Six small housings stand on the robot's deck, and each foot needs a seal under it. One gasket should fit them all.

Every foot is held by two M6 screws, 38 mm apart, that come up from the dry side through 6.6 mm holes. Water must not reach those holes at 10 m depth, about 1 bar. Some feet also have a passage in the middle, up to 14 mm across, which must stay open and sealed. The smallest foot is 56 x 36 mm, with the screws on its long axis.

The faces are flat and painted or anodised, and the gap when tightened is to be 1.2 mm. Expect river water, some oil and years without attention. 240 a year.

Oil and water together point to NBR. I take 1.5 mm sheet, which the 1.2 mm gap squeezes by a fifth.

The outline is that of the smallest foot, 56 x 36, with 10 mm corners, so nothing sticks out under any housing but the bulge of the squeezed rubber, 1 to 2 mm round the smallest foot. Two 6.6 mm holes, 38 apart, match the screws. What counts is the rubber left round them: 5.7 mm to the outer edge and 8.7 mm to the middle opening. Each hole is therefore sealed by itself against water from either side.

The opening is 14 x 16 mm with rounded corners, so as cut it leaves the whole passage free. Squeezed, the rubber bulges 1 to 2 mm into it from each side; at least 10 mm stay open, enough for the 5 mm lead that passes there. Feet without a passage lose nothing by it.

For 240 pieces a year a punch isn't worth making, so the gaskets are cut from sheet by laser.

The model, in build123d:

```python
"""Pad gasket."""

from build123d import *

GASKET_T = 1.5
PAD_SCREWS, PAD_BORE, PAD = 38, 14, (56, 36)  # the small housings share one foot
SIDES = (-1, 1)  # the two ends of the long axis
CLEAR = {3: 3.4, 4: 4.5, 5: 5.5, 6: 6.6, 8: 9, 10: 11, 12: 13.5}  # ISO 273
CUT = Mode.SUBTRACT
PAD_HOLES = [(side * PAD_SCREWS / 2, 0) for side in SIDES]


def frame(outside, inside):
    """A sketch of two rounded rectangles, each (across, deep, radius)."""
    with BuildSketch() as sketch:
        RectangleRounded(*outside)
        RectangleRounded(*inside, mode=CUT)
    return sketch.sketch


sketch = frame((*PAD, 10), (PAD_BORE, PAD_BORE + 2, 6))
holes = PAD_HOLES
size = 6

with BuildPart() as sheet:
    with BuildSketch():
        add(sketch)
        with Locations(*holes):
            Circle(CLEAR[size] / 2, mode=CUT)
    extrude(amount=GASKET_T)

result = sheet.part
```
